A boiler furnace has a floor of water tubes buried in refractory. Underneath, four equal plates side by side must keep the gas in and hold up the refractory while it is cast.

- The tubes are 88.9 mm outside and slope at 3°. They run from a drum of 990 mm diameter to a header of 219 mm. The two axes are 7,234 mm apart, and the tubes' axes point at both.
- The four plates together cover 9,728 mm along the drum.
- Tubes are 304 mm apart, or 456 mm at the middle of the floor. They hold water at 262 °C.
- Refractory and furnace pressure load the floor with 6.1 kPa.
- Two bearers, 200 mm wide, support it from below at about 3,555 and 6,980 mm from the drum's axis.
- 48 a year.

The floor must be gas-tight and stay cool under hot refractory. Each plate is therefore flat 8 mm P355 lying against the undersides of the tubes. It is welded to them, so they cool it.

In the 456 mm bay they don't cool it enough. The plate's middle is 228 mm from the nearest tube's axis there. Under 119 mm of dense refractory with its face at 1,100 °C it would reach well over 500 °C, and carbon steel should stay below about 425 °C for long service. The refractory's designer is therefore asked for 50 mm of ceramic fibre board, 365 mm wide, on the plate between those two tubes, along the whole floor and with 69 mm of refractory over it. The board lies loose on the flat plate, which needs no feature for it.

With the board at 0.13 W/mK and the refractory at 1.4, the plate takes up 750 / (0.05 / 0.13 + 0.069 / 1.4) = 1,730 W/m². It carries this to the tubes at 42 W/mK, so its middle is 1,730 × 0.228² / (2 × 42 × 0.008) = 134 °C hotter than they are. That makes about 396 °C.

A plate is 2,432 mm wide, a quarter of the floor, and comes out of common 2.5 m stock. The seams fall between tubes, at least 76 mm from a tube's axis, where they can be welded.

Its length of 6,641 mm fills the space between drum and header at the level of the tubes' undersides. All edges are cut square. Both round surfaces fall away below the upper edge, so a gap opens downward by itself: 0.8 mm at the drum and 4 mm at the header. No bevel is cut.

Across the widest bay the load bends the plate to 0.0061 × 456² / 12 / (8² / 6) = 10 MPa.

CAD program (OpenSCAD, mm):

```openscad
// Floor plate. The gas-tight casing under the floor tubes and their castable.
// Y runs from the drum's axis along the slope to the header; Z points down from the tubes' undersides.

$fn = 96;

DRUM_Y = 7450;
WALL_TUBE = 88.9;
HEADER = 219;
TUBE_R = WALL_TUBE / 2;
HEADER_R = HEADER / 2;
CROWN = 181;  // from the boiler's front, like DRUM_Y, to the tubes of its front wall
WALL = CROWN + TUBE_R;
SLOPE = 3;  // of the floor
WATER_OUTER = 495;
PITCH = 152;
PANEL_TUBES = 16;
PANEL = PITCH * PANEL_TUBES;
FIN_T = 8;
FLOOR_RUN = (DRUM_Y - WALL) / cos(SLOPE);

// Half the chord of a circle at that offset from its centre.
function chord(radius, offset) = sqrt(pow(radius, 2) - pow(offset, 2));

FLOOR_START = chord(WATER_OUTER, TUBE_R);
FLOOR_EDGE = FLOOR_RUN - chord(HEADER_R, TUBE_R);
thickness = FIN_T;

translate([0, FLOOR_START, 0])
    cube([PANEL, FLOOR_EDGE - FLOOR_START, thickness]);
```
